Each leg of a robot portal ends in a plate that spreads its load and ties it to a concrete floor. 60 are needed a year.

Datum: column centre, x along the portal's beam, y across it.
- The column is a 400 × 400 mm box with a 10 mm wall, welded on top.
- A rib 12 mm thick and 110 mm long is welded at the middle of each column side.
- The site uses M20 floor anchors, tightened from above.
- Weight on the foot: 13 kN. Worst tilting moment: 4 kN m, in either direction.
- An M6 earth terminal is fixed on top, clear of anchors and ribs.
- Cladding leaves room from x −390 to +330 and y ±430.
- Dry indoor floor.

The plate has to reach far enough past the column for anchors to be tightened, yet stay inside the cladding. At 640 × 700 mm it does both. It is S235, which welds readily, flame cut from 30 mm plate and then drilled.

Eight 22 mm holes stand at x ±270 and y ±110 and ±300. They are 70 mm outside the column's faces and clear of the ribs on the centre lines. Under 4 kN m the weight acts 4 / 13 = 0.308 m off centre, just inside the nearest edge at 0.32 m, so the plate stays down. With no weight on it, it would tip about one edge, and the far pair of anchors would hold 4,000 / (0.65 × 2) = 3.1 kN each. The plate bends most on its pressed side, where the floor bears the 13 kN 108 mm outside the column: 13,000 × 108 / (640 × 30² / 6) = 15 MPa. That is little for S235, so thickness serves stiffness and flatness after welding.

The M6 earth thread is blind, at x −300, y −240. The corners are rounded to 20 mm.

The part in CadQuery (millimetres):

```python
"""Foot plate."""

import cadquery as cq

PITCH = {3: 0.5, 4: 0.7, 5: 0.8, 6: 1, 8: 1.25, 10: 1.5, 12: 1.75, 16: 2, 20: 2.5}
CLEAR = {3: 3.4, 4: 4.5, 5: 5.5, 6: 6.6, 8: 9, 10: 11, 12: 13.5, 16: 17.5, 20: 22}

EARTH_THREAD = (6, 12)
FOOT = (640, 700, 30)
ANCHORS = [(x, y) for x in (-270, 270) for y in (-300, -110, 110, 300)]
FOOT_EARTH = [(-300, -240)]


def pilot_hole(d, depth):
    """Diameter and depth of the drill that goes before a tap."""
    return round(d - PITCH[d] + 0.01, 1), depth + 2 * PITCH[d]


result = (
    cq.Workplane("XY")
    .box(*FOOT, centered=(True, True, False))
    .edges("|Z")
    .fillet(20)
    .faces(">Z")
    .workplane(origin=(0, 0, FOOT[2]))
    .pushPoints(ANCHORS)
    .hole(CLEAR[20])
    .pushPoints(FOOT_EARTH)
    .hole(*EARTH_THREAD)
    .pushPoints(FOOT_EARTH)
    .hole(*pilot_hole(*EARTH_THREAD))
)
```
